The payload rails under a delivery drone are carbon tubes with cut ends, at the height where crew reach in to load it. Each end needs a closure.
- The tube is 12 mm outside and 10 mm inside, with a 0.5 mm chamfer at its end.
- A clamp on the rail begins 12 mm from the tube's end. Nothing else is near.
- It must cover the sharp cut edge and keep water out of the tube.
- It goes on by hand, stays on under rotor vibration, and comes off when a payload is changed.
- Outdoor use, in sun and rain, from 0 to 40 °C.
- Quantity: 1,200 a year, four to an aircraft.

A part that holds by its own stretch and is pulled off again and again should be rubber. EPDM stands sun and rain.

The bore is 11.64 mm for the 12 mm tube, so the cap stretches by 3 % and grips without adhesive. It reaches 9 mm along the tube. That leaves 3 mm to the clamp, enough for a fingernail behind the cap.

Wall and end are about 2 mm thick, which makes it 16 mm across and 11 mm long. The closed end is rounded at 3.4 mm, so a hand or sleeve slides past. The mouth has a 1 mm chamfer outside, and the mould parts there, so any flash stays off the gripping bore.

The model, in CadQuery:

```python
"""Rail cap."""

import cadquery as cq

RAIL_D = 12
RAIL_CAP = (16, 11)

size = RAIL_CAP
inside = RAIL_D

r, length = size[0] / 2, size[1]
wall = r - inside / 2

bore = cq.Workplane("XY").circle(0.97 * inside / 2).extrude(-length)
cap = (
    cq.Workplane("XY", origin=(0, 0, wall - length))
    .circle(r)
    .extrude(length)
    .faces(">Z")
    .edges()
    .fillet(1.7 * wall)
    .faces("<Z")
    .edges()
    .chamfer(wall / 2)
    .cut(bore)
)

result = cap
```
